A rudder servo has to sit inside a thin hollow fin and come out for repair. Your part holds it. Datum: the hinge line on the fin's inner face, with x down the fin, y forward, z into the fin.

- The fin's opening is 49.8 mm square, corners 3.1 mm, centred on (18, 48). The far skin's inner face is at z = 17 in the middle of it and 16 at its front and rear edges.
- The servo's three lugs, 1.5 mm thick with their middle at z = 7, lie at (12, 66.5), (12, 29.5) and (38, 48). It goes in through the opening, on 2.2 mm tapping screws. Its case spans x = 4.5 to 35, y = 33 to 63 and z = 2 to 12.
- Its lead, with a 7 x 4 mm plug, arrives along x from below at y = 38, z = 7.
- A flat 1 mm cover, 49.6 mm square, closes the opening with its inner face at z = -2, on four 2.2 mm tapping screws 43 mm apart.

The 17 mm arm can push with 38 N. Outdoors, 150 a year.

The servo's push must reach the fin's far skin, and servo and cover both need screw seats at set heights. One printed PA12 piece does all of it; at 150 a year a mould for this shape wouldn't pay.

- A square fence, 49.6 mm outside with 1.2 mm walls, drops into the opening with 0.1 mm all round. A print of this size can come out 0.3 mm over, so a tight fence is sanded until it drops in. It stands on the far skin, and its end follows that skin's curve, so the glue line is even.
- Four 6 mm corner posts rise to z = -2 and take the cover's screws.
- Three more posts end at z = 7.75, the lugs' inner faces. They run to the far skin, so the 38 N goes straight into it.
- All screw holes are 1.7 mm across and 7 mm deep, for 2.2 mm screws that cut their own thread.
- A 9 mm hole in the lower wall lets the lead through. The plug's diagonal is 8.1 mm, so it passes too.

The model, in CadQuery:

```python
"""Right rudder servo frame."""

import math
import cadquery as cq

GLUE = 0.1  # bond line
TAIL_FOIL = (0.05, 0.30, 0.1225)
CURVED = 0.6  # share of the chord ahead of the straight part
EDGE = 1.2  # half the trailing edge's thickness
FLAP = 50
SERVO_Y = 56
SERVO_Z = 7
SERVO_LUGS, SERVO_LUG_T = ((-12, 10.5), (-12, -26.5), (-38, -8)), 1.5
BAY, BAY_R, BAY_AT, BAY_SCREWS, BAY_SEAT, BAY_WALL = 49.6, 3, (-18, 48), 43, -2, 1.2
SERVO_LEAD_Y = 38
TAIL_CHORD = 170
FIN_SWEEP = 25
SHELL = 1.0


def fin_inside(inset, skirt=20):
    """The space under the fin's far skin, along the hinge line, with the origin on the hinge in the near skin."""
    nose, crest, slope = TAIL_FOIL
    across = math.cos(math.radians(FIN_SWEEP))
    hinge_depth = EDGE + slope * FLAP
    slope *= across

    def at(ahead, z):
        return ahead * across - FLAP, z

    def line(ahead):
        return at(ahead, EDGE + slope * ahead - inset * math.hypot(1, slope))

    front = TAIL_CHORD - inset
    curve = [
        at(front, 0),
        at(front, nose * TAIL_CHORD - 1.5 * inset),
        line((1 - crest) * TAIL_CHORD),
        line((1 - CURVED) * TAIL_CHORD),
    ]
    section = (
        cq.Workplane("YZ", origin=(-90, 0, hinge_depth))
        .moveTo(*curve[0])
        .bezier(curve)
        .lineTo(*line(inset))
        .lineTo(*at(inset - skirt / 10, -skirt))
        .lineTo(*at(front + skirt / 10, -skirt))
        .close()
        .val()
    )
    return cq.Workplane(obj=cq.Solid.makeLoft([section, section.translate(cq.Vector(180, 0, 0))], True))


def servo_frame(wall):
    """A fence in the window that stands on the far skin, with posts for servo and cover."""
    ledge = SERVO_Z + SERVO_LUG_T / 2
    seat = cq.Workplane("XY", origin=(*BAY_AT, BAY_SEAT))
    inner = BAY - 2 * BAY_WALL

    frame = seat.rect(BAY, BAY).extrude(35).edges("|Z").fillet(BAY_R)
    frame = frame.cut(seat.rect(inner, inner).extrude(35).edges("|Z").fillet(BAY_R - BAY_WALL))
    screw_post = seat.rect(6, 6).extrude(35).edges("|Z").fillet(2.6)
    for i in (-1, 1):
        for j in (-1, 1):
            frame = frame.union(screw_post.translate((i * BAY_SCREWS / 2, j * BAY_SCREWS / 2, 0)))

    for (lug_x, lug_y), (out_x, out_y) in zip(SERVO_LUGS, ((0, 2.5), (0, -2.5), (-1, 0))):
        lug_y += SERVO_Y
        frame = frame.union(
            cq.Workplane("XY", origin=(lug_x - 2.8 + out_x, lug_y - 2.8 + min(out_y, 0), ledge))
            .box(5.6 - out_x, 5.6 + abs(out_y), 33 - ledge, centered=False)
        )
    lug_holes = (
        cq.Workplane("XY", origin=(0, SERVO_Y, ledge))
        .pushPoints(SERVO_LUGS)
        .circle(1.7 / 2)
        .extrude(7)
    )
    screw_holes = seat.rarray(BAY_SCREWS, BAY_SCREWS, 2, 2).circle(1.7 / 2).extrude(7)
    # for the servo's lead and plug
    lead_hole = (
        cq.Workplane("YZ", origin=(BAY_AT[0] - BAY, SERVO_LEAD_Y, SERVO_Z))
        .circle(9 / 2)
        .extrude(BAY)
    )
    frame = frame.cut(lug_holes).cut(screw_holes).cut(lead_hole)
    return frame.intersect(fin_inside(wall + GLUE))


result = servo_frame(SHELL).mirror("YZ")
```
